We need a 24-tooth HTD 3M pulley for a 6 mm belt, to go on a 100 W servo. The shaft is 8 mm and ends 25 mm from the motor's face, which is the datum. It has a collar up to 3 mm, a key 3 mm wide that stands 1.2 mm above the shaft, and an M3 thread in its end. Each robot has two of these motors. On one the belt runs from 18.8 to 24.8 mm, on the other from 5.2 to 11.2 mm, and I don't want two different pulleys. Loose discs, 1.5 mm thick and 27 mm across, are available to close an open side. Peak torque is 0.7 N m, speed up to 4,500 rpm, and the motor reverses all day. The space is closed and dry.

The two belt positions are nearly mirror images along the shaft, so one pulley can serve both if it is turned end for end. I put the teeth at one end and a plain 19 mm hub at the other, 22.5 mm long in all.

Against the collar it reaches to 25.5 mm, 0.5 mm past the shaft, so an end screw always clamps the pulley and not the shaft. Turned round, with a loose disc against the collar, the teeth start at 4.5 mm. The belt then has 0.7 mm of play on each side in both places.

One 27 mm flange is solid with the pulley. The other side stays open, so the cutter can run out and the belt can slip on; the loose disc closes it.

It is 6061-T6, turned, tooth spaces milled, then anodised against belt wear. The keyway runs right through. The key presses with 175 N on 1.2 x 15 mm, about 10 MPa.

The model, in CadQuery:

```python
"""Wrist motor pulley. z = 0 is the hub's end, and the teeth are at the top.
On the shaft the hub's end lies 3 mm from the motor's face, or 27 mm when the pulley is turned round."""

import math
import cadquery as cq


def polar(radius, angle, centre=(0, 0)):
    return centre[0] + radius * math.cos(math.radians(angle)), centre[1] + radius * math.sin(math.radians(angle))


FRAME_40 = dict(shaft=8, reach=25, collar=3, key=(3, 1.2))
HTD_3M = dict(pitch=3, line=0.38, root=0.91, deep=1.28, flank=7, tip=0.3)
WASHER, PULLEY_FLANGE, BELT_PLAY = 1.5, 2.5, 1.4
SETBACK = 0.5  # with the pulley against the collar, the shaft ends so far inside it, and the end screw always clamps the pulley
LEAD = 0.5

teeth, wide = 24, 6
tip = round(teeth * HTD_3M["pitch"] / math.pi - 2 * HTD_3M["line"], 2)
flange = round(tip + 2 * PULLEY_FLANGE)
face = wide + BELT_PLAY
long = FRAME_40["reach"] + SETBACK - FRAME_40["collar"]
hub = FRAME_40["shaft"] + 11
bore = FRAME_40["shaft"]
key = FRAME_40["key"]


def pulley_profile():
    root = long - face
    return [
        (bore / 2, LEAD), (bore / 2 + LEAD, 0),
        (hub / 2 - LEAD, 0), (hub / 2, LEAD),
        (hub / 2, root - WASHER),
        (flange / 2 - 0.3, root - WASHER), (flange / 2, root - WASHER + 0.3),
        (flange / 2, root - 0.3), (flange / 2 - 0.3, root),
        (tip / 2, root), (tip / 2, long),
        (bore / 2 + 0.3, long), (bore / 2, long - 0.3),
    ]


def tooth_space(form):
    """One side of an HTD groove that opens along x: the centres of its root and tip radius, the ends of its flank, and where it meets the land."""
    flank = cq.Vector(*polar(1, form["flank"]))
    out = cq.Vector(-flank.y, flank.x)
    root = cq.Vector(tip / 2 - form["deep"] + form["root"], 0)
    reach = tip / 2 - form["tip"] + 0.02
    beside = root + out * (form["root"] + form["tip"])
    along = math.sqrt(reach ** 2 - beside.dot(out) ** 2) - beside.dot(flank)
    top = beside + flank * along
    return root, top, root + out * form["root"], top - out * form["tip"], top + top.normalized() * form["tip"]


def keyway_top(bore, key):
    return bore / 2 + key[1] + 0.2


root, top, low, high, land = tooth_space(HTD_3M)
root_middle = polar(HTD_3M["root"], (180 + 90 + HTD_3M["flank"]) / 2, (root.x, 0))
tip_middle = top + ((high - top) + (land - top)).normalized() * HTD_3M["tip"]
space = (
    cq.Workplane("XY", origin=(0, 0, long - face))
    .moveTo(root.x - HTD_3M["root"], 0)
    .threePointArc(root_middle, (low.x, low.y))
    .lineTo(high.x, high.y)
    .threePointArc((tip_middle.x, tip_middle.y), (land.x, land.y))
    .lineTo(tip, 0)
    .mirrorX()
    .extrude(face)
)
spaces = (
    cq.Workplane("XY")
    .polarArray(0, 0, 360, teeth)
    .eachpoint(lambda loc: space.val().moved(loc))
)
keyway = cq.Workplane("XY").box(keyway_top(bore, key), key[0], long, centered=(False, True, False))

result = (
    cq.Workplane("XZ")
    .polyline(pulley_profile())
    .close()
    .revolve(360, (0, 0, 0), (0, 1, 0))
    .cut(spaces)
    .cut(keyway)
)
```
